This cover closes the palm side of a powered prosthetic hand and is the surface that objects rest on. Axes: x from the wrist plate's rear face toward the fingers, y out of the palm, z toward the thumb.

It meets:
- the wrist plate, 46 mm across and 5.5 mm thick, with two screw holes on a 19.6 mm radius, at 85° and 290° from y toward z;
- the chassis deck, whose palm face is at y = −4.2, with screw holes at (x, z) = (63, 17) and (63, −16.6);
- four motor drives on that deck, reaching to between y = 8.7 and 15.9;
- the thumb's bracket, 10 mm in radius, swinging 68° about an axis along x at y = 26.5, z = 7.5, between x = 6.6 and 24.6. Its 4 mm pivot pin must come out toward the wrist with the cover on;
- the thumb's cable, which enters beside the bracket;
- the thumb's rubber boot, which swings with the thumb and rides over the mound at its root;
- the back cover, along a seam on the hand's flanks: at z = 0 it runs at y = −16 by the wrist, rises to −7.5 at x = 21 and to −6.3 at the front edge, and it drops 3° toward the thumb;
- the four fingers, whose first segments in a fist come back to between x = 84 and 96.

A 2 kg object must not slip or dent it. The palm may be 95 mm wide. The workshop has no mould for it, and makes 100 a year.

A palm is curved everywhere, and this one also has to clear a swinging thumb. With no mould, sintered PA12 suits it, dyed black so that scratches don't show a paint edge.

The skin is 1.5 mm thick and follows a hand's section, about 84 mm wide at the knuckles. It bulges into a mound at the thumb's root, where the bracket needs height. In front of the bracket the mound is solid, and over 10 mm thick. The mound is opened for the bracket's full swing, and a rounded window beside it lets the thumb's cable through.

A 4.4 mm hole in the heel lines up with the pivot pin. The pin is drawn out through it and frees the thumb, all but its cable. That is unplugged inside the hand and drawn out through the window, and the cover follows once its screws are out.

Two 5.4 mm columns reach to the deck and take tapping screws from the back of the hand. Two more screws come through the wrist plate, so no screw head shows in the palm.

Six raised ribs, 3.4 mm wide and 0.7 mm high, curve across the palm and give an object some grip. They run on round the little finger's edge.

The part in CadQuery (millimetres):

```python
"""Palm cover."""

import math
import cadquery as cq

SEAM = 0.2
PLATE_D = 46
PLATE_THICK = 5.5
COVER_SCREW_R = 19.6
COVER_SCREW_ANGLES = (85, 290)
DECK = (-7.7, -4.2)
FLANGE_FRONT = 10
PALM_SCREWS = ((63, 17), (63, -16.6))
COVER_WALL, COVER_EDGE, PALM_SHORT, PALM_STEP = 1.5, ((46, 94), (7, 94.3), (-52, 77.5)), 7.5, 5
COVER_SEAM, SEAM_ROLL = ((0, -16), (12, -16, 8), (21, -7.5, 10), (110, -6)), 3
RIB_FIRST, RIB_PITCH, RIB_WIDTH, RIB_HEIGHT, RIB_ENDS = 14, 6.2, 3.4, 0.7, (50, 50, 50, 50, 4, 1)
RIB_TIP_Y, RIB_TIP_Z, RIB_FLANK_Y = 4.7, -42, 7  # where the first rib ends on the little finger's flank, and all on the thumb's
PALM_ROWS = (
    (PLATE_THICK, -22, 24, -22, 22, 2.1, 0, 0),
    (14, -24, 25, -29.5, 32, 2.35, 0, 0.3),
    (26, -24.5, 24, -34.5, 37.5, 2.8, 1, 0.6),
    (45, -23.5, 19.5, -39, 39.5, 3.6, 2.7, 1.2),
    (68, -22, 14.5, -42.5, 39.5, 4.7, 5, 2),
    (86, -20, 12.5, -44.3, 39, 6, 6, 2.7),
    (99, -19.3, 11.5, -44.5, 38.5, 6.2, 6, 2.8),
)
MOUND_ROWS = (
    (1, 20, 31, 8, 20, 2.2),
    (4.8, 14, 38, -4.5, 25, 2.6),
    (14, 12, 38.6, -5, 27, 2.5),
    (24, 10, 38.5, -5, 29, 2.7),
    (38, 8, 32, 0, 33, 2.4),
    (48, 9, 25, 9, 34, 2.2),
    (53, 10, 15.5, 19, 29, 2),
)
BOOT_ROWS = (
    (-15.5, 2, 6, 1, 4, 2),
    (-14, -6, 13, -5, 10, 2.2),
    (-9, -13, 20, -10, 14.5, 2.6),
    (1, -18, 21.5, -12.5, 15, 2.8),
    (15, -21, 17, -13.5, 14, 2.7),
    (30, -22, 10, -13, 13, 2.6),
    (41, -20.7, 5.3, -12.6, 12.6, 2.6),
)
BOOT_HEEL = (11, 22)
BOOT_SKIRT = 12.4
MOUND_FOLDS = (((8, 29), (56, 21.5)), ((8, 34.3), (52, 26.5)))
SWING_Y = 26.5
SWING_Z = 7.5
SWING_ARM = 16
PIVOT_D = 4
THUMB_X = 16
THUMB_YAW = 12
THUMB_LIFT = 19.5
TOWER = (FLANGE_FRONT, 20)
FORK_R = 10
FORK_CHEEK = 3.3
DETENT_PLATE = 1.2
LEAD_WAY = (18, 31, 3, 21)  # x from and to, z from and to


def turned(point, angle, about=(0, 0)):
    """A point turned about the origin, then counted from `about`."""
    c, s = math.cos(math.radians(angle)), math.sin(math.radians(angle))
    return about[0] + c * point[0] - s * point[1], about[1] + s * point[0] + c * point[1]


def heading(a, b):
    return math.degrees(math.atan2(b[1] - a[1], b[0] - a[0]))


SWING = cq.Location((0, SWING_Y, SWING_Z))
THUMB_BASE = (
    SWING
    * cq.Location((THUMB_X, 0, SWING_ARM))
    * cq.Location((0, 0, 0), (0, 0, 1), THUMB_YAW)
    * cq.Location((0, 0, 0), (1, 0, 0), -90)
)
THUMB = THUMB_BASE * cq.Location((0, 0, 0), (0, 0, 1), -THUMB_LIFT)
FAR = 150


def side(z):
    """Sketched in (x, y)."""
    return cq.Workplane("XY", origin=(0, 0, z))


def end(x):
    """Sketched in (y, z)."""
    return cq.Workplane("YZ", origin=(x, 0, 0))


def plan(y):
    """Sketched in (z, x)."""
    return cq.Workplane("ZX", origin=(0, y, 0))


def block(x0, x1, y0, y1, z0, z1):
    return cq.Workplane(origin=(x0, y0, z0)).box(x1 - x0, y1 - y0, z1 - z0, centered=False)


def lever(work, p, q):
    """Two circles (a, b, radius), joined by their common tangents."""
    way, spread = heading(p, q), math.degrees(math.acos((p[2] - q[2]) / math.dist(p[:2], q[:2])))

    def rim(eye, angle):
        return turned((eye[2], 0), way + angle, eye)

    return (
        work.moveTo(*rim(p, spread))
        .threePointArc(rim(p, 180), rim(p, -spread))
        .lineTo(*rim(q, -spread))
        .threePointArc(rim(q, 0), rim(q, spread))
        .close()
    )


def skin_section(x, y0, y1, z0, z1, fullness, arch=0, lean=0):
    points = []
    for k in range(24):
        c, s = turned((1, 0), 15 * k)
        reach = (abs(c) ** fullness + abs(s) ** fullness) ** (-1 / fullness)
        points.append(cq.Vector(x, (y0 + y1 + (y1 - y0) * s * reach) / 2 + (arch * c * reach + lean) * c * reach, (z0 + z1 - (z1 - z0) * c * reach) / 2))
    return cq.Wire.assembleEdges([cq.Edge.makeSpline(points, periodic=True, parameters=list(range(25)))])


def even_rows(rows, count=18):
    """Rows at even steps, on curves that pass through the given ones and never overshoot them."""
    spans = [math.hypot(b[0] - a[0], max(abs(v - u) for u, v in zip(a[1:5], b[1:5]))) for a, b in zip(rows, rows[1:])]
    rates = [[(v - u) / h for u, v in zip(a, b)] for a, b, h in zip(rows, rows[1:], spans)]
    slopes = [rates[0], *([2 * p * q / (p + q) if p * q > 0 else 0 for p, q in zip(a, b)] for a, b in zip(rates, rates[1:])), rates[-1]]
    for i in range(count):
        s, k = i * sum(spans) / (count - 1), 0
        while k < len(spans) - 1 and s > spans[k]:
            s, k = s - spans[k], k + 1
        t, h = s / spans[k], spans[k]
        ends = zip(rows[k], rows[k + 1], slopes[k], slopes[k + 1])
        yield [(1 - t) ** 2 * ((1 + 2 * t) * a + t * h * p) + t * t * ((3 - 2 * t) * b + (t - 1) * h * q) for a, b, p, q in ends]


def skin(rows, grow=0, past=0):
    """A smooth solid through the rows, grown all round (a negative size gives the room inside) and drawn out past its ends."""
    rows, sections = list(even_rows(rows)), []
    for k, row in enumerate(rows):
        before, after = rows[max(k - 1, 0)], rows[min(k + 1, len(rows) - 1)]
        sides = [row[i] + (-1) ** i * grow * min(math.hypot(1, (after[i] - before[i]) / (after[0] - before[0])), 1.8) for i in range(1, 5)]
        sections.append(skin_section(row[0] + past * ((k == len(rows) - 1) - (k == 0)), *sides, *row[5:]))
    return cq.Solid.makeLoft(sections)


COVER_SCREWS = [turned((COVER_SCREW_R, 0), angle) for angle in COVER_SCREW_ANGLES]


def behind_edge(short):
    """All that lies, in plan, this far behind the back cover's curved front edge."""
    arc = [(z, x - short) for z, x in COVER_EDGE]
    return (
        plan(-FAR)
        .moveTo(*arc[0])
        .threePointArc(arc[1], arc[2])
        .lineTo(arc[2][0], -20)
        .lineTo(arc[0][0], -20)
        .close()
        .extrude(2 * FAR)
    )


def back_of_seam(shift):
    """All that lies on the back cover's side of the seam."""
    line = [(x, y + shift) for x, y, *_ in COVER_SEAM]
    body = side(-FAR).polyline([*line, (line[-1][0], -50), (0, -50)]).close().extrude(2 * FAR)
    for x, y, radius in (corner for corner in COVER_SEAM if len(corner) == 3):
        body = body.edges(cq.selectors.NearestToPointSelector((x, y + shift, 0))).fillet(radius)
    return body.rotate((0, 0, 0), (1, 0, 0), SEAM_ROLL)


def palm_ribs():
    """Six grip ribs that follow the knuckles and run on round the little finger's flank; the last two end at the thumb's mound."""

    def rib_x(k, z):
        return COVER_EDGE[1][1] - RIB_FIRST - k * RIB_PITCH - (z - 25) ** 2 / 330

    slots = cq.Workplane()
    for k, last in enumerate(RIB_ENDS):
        a, b, c = [(z, rib_x(k, z)) for z in (k + RIB_TIP_Z - 4, -15, last)]
        slots = slots.union(plan(0).moveTo(*a).threePointArc(b, c).offset2D(RIB_WIDTH / 2).extrude(FAR))
    tips = block(0, FAR, RIB_TIP_Y, FAR, -FAR, FAR).union(
        side(-FAR)
        .pushPoints([(rib_x(k, k + RIB_TIP_Z), RIB_TIP_Y) for k in range(len(RIB_ENDS))])
        .circle((RIB_WIDTH + 0.8) / 2)
        .extrude(2 * FAR)
    )
    return (
        raised(PALM_ROWS, slots)
        .intersect(tips, clean=False)
        .cut(block(0, FAR, -FAR, RIB_FLANK_Y, 0, FAR), clean=False)
    )


def mound_folds():
    """The folds round the thumb's root."""
    work = side(-FAR)
    for rear, front in MOUND_FOLDS:
        work = lever(work, (*rear, 1.1), (*front, 0.9))
    return raised(MOUND_ROWS, work.extrude(2 * FAR))


def raised(rows, body, height=RIB_HEIGHT):
    """Ribs on a skin: what a body cuts from that skin, grown by their height."""
    return cq.Workplane(obj=skin(rows, height)).intersect(body)


DETENT_FACE = TOWER[1] + 0.1
FORK = (TOWER[0] - 0.1 - FORK_CHEEK, DETENT_FACE + DETENT_PLATE + FORK_CHEEK)

hollow = cq.Workplane(obj=skin(PALM_ROWS, -COVER_WALL, 0.5))
for y, z in COVER_SCREWS:
    hollow = hollow.cut(lever(end(0), (y, z, 2.2), (2 * y, 2 * z, 2.2)).extrude(PLATE_THICK + 5), clean=False)
hollow = hollow.cut(skin(BOOT_ROWS, RIB_HEIGHT + 1.2).moved(THUMB))
palm_screws = [(z, x) for x, z in PALM_SCREWS]
hollow = hollow.cut(plan(DECK[1]).pushPoints(palm_screws).circle(5.4 / 2).extrude(FAR - DECK[1]), clean=False)

skirt = (
    end(0)
    .center(SWING_Y, SWING_Z)
    .circle(BOOT_SKIRT - 0.15)
    .extrude(45)
    .intersect(block(0, 45, SWING_Y, FAR, -FAR, SWING_Z - 2.3))
)
opening = (
    cq.Workplane(obj=skin(BOOT_ROWS, RIB_HEIGHT + 0.1).moved(THUMB))
    .cut(block(-FAR, BOOT_HEEL[0] - 0.4, -FAR, SWING_Y + 8, -FAR, BOOT_HEEL[1] - 0.4), clean=False)
    .cut(skirt, clean=False)
)

fork_rear = TOWER[0] - FORK_CHEEK - 0.5
fork_room = lever(end(fork_rear), (SWING_Y, SWING_Z, FORK_R + 0.4), (10, SWING_Z, FORK_R + 0.4)).extrude(FORK[1] + 0.5 - fork_rear)
lead_way = block(*LEAD_WAY[:2], 5, SWING_Y, *LEAD_WAY[2:]).edges("|Y").fillet(3)

part = (
    cq.Workplane(obj=skin(PALM_ROWS))
    .union(skin(MOUND_ROWS))
    .union(palm_ribs())
    .union(mound_folds())
    .cut(end(0).circle((PLATE_D + 0.6) / 2).extrude(PLATE_THICK), clean=False)
    .cut(hollow)
    .cut(back_of_seam(SEAM), clean=False)
    .intersect(behind_edge(0), clean=False)
    .cut(block(60, FAR, PALM_STEP, FAR, -50, 45).cut(behind_edge(PALM_SHORT)), clean=False)
    .cut(fork_room, clean=False)
    .cut(block(fork_rear, TOWER[1], 10, SWING_Y + 8.5, SWING_Z, BOOT_HEEL[1] + 1), clean=False)
    .cut(opening)
    .cut(lead_way, clean=False)
    .cut(end(0).center(SWING_Y, SWING_Z).circle((PIVOT_D + 0.4) / 2).extrude(TOWER[0]), clean=False)
    .cut(end(PLATE_THICK).pushPoints(COVER_SCREWS).circle(1.3 / 2).extrude(5.2), clean=False)
    .cut(plan(DECK[1]).pushPoints(palm_screws).circle(1.7 / 2).extrude(7), clean=False)
)

result = part
```
